Fourteen magnets ride inside this rotating sleeve, and it must close their magnetic circuit. Heights are from the motor's mounting face.

- Magnets: arcs 5.2 mm wide, 20 mm long and 1.56 mm thick, glued in from 13 to 33 mm, with their outer face at radius 15.96 mm. They put about 0.92 T across the gap, with alternating poles.
- End cap: a Ø32.03 spigot, full round from 33 to 37.2 mm, then a Ø35 shoulder.
- A Ø31.9 ring is glued in below the magnets, from 9.5 mm.
- The fixed base, Ø35, ends at 8.8 mm and must never touch, with the parts' tolerances adding up to about 0.27 mm.
- Room: within Ø40.
- 0.49 N m and 6,960 rpm, in salt water with silt.
- 2,000 a year, at low cost.

The magnetic circuit rules out aluminium and austenitic stainless. Mild steel carries the flux at the lowest cost, and black e-coat inside and out protects it, leaving only the seat on the spigot bare for the bond.

Half of each magnet's flux turns into the wall on either side: 0.92 × 2.6 / 1.5 = 1.6 T in a 1.5 mm wall. At 1 mm it would be 2.4 T, beyond what steel carries. With the Ø32 bore that makes the outside Ø35, flush with the cap.

The length of 28 mm brings the mouth to 9.2 mm, so 0.4 mm is left to the base, and 0.13 mm with tolerances at their worst.

The shape is a plain tube, turned with bore and outside in one holding so that the wall is even and the rotor needs little balancing. Chamfers of 0.3 mm at both ends of the bore lead in the spigot and the ring.

The part in FreeCAD (millimetres):

```python
"""Can. z = 0 is its mouth, 9.2 mm above the motor's mounting face; the end cap goes in at the top."""

import FreeCAD as App
import Part
from FreeCAD import Vector

BODY_D = 35
CAN_L = 28
EDGE_BREAK = 0.1
LEAD_IN = 0.3
CAN_BORE = 32


def circles(shape, radius):
    return [e for e in shape.Edges
            if isinstance(e.Curve, Part.Circle) and abs(e.Curve.Radius - radius) < 1e-4]


can = Part.makeCylinder(BODY_D / 2, CAN_L).cut(Part.makeCylinder(CAN_BORE / 2, CAN_L))
can = can.makeChamfer(EDGE_BREAK, circles(can, BODY_D / 2))
can = can.makeChamfer(LEAD_IN, circles(can, CAN_BORE / 2))

result = can
Part.show(result)
```
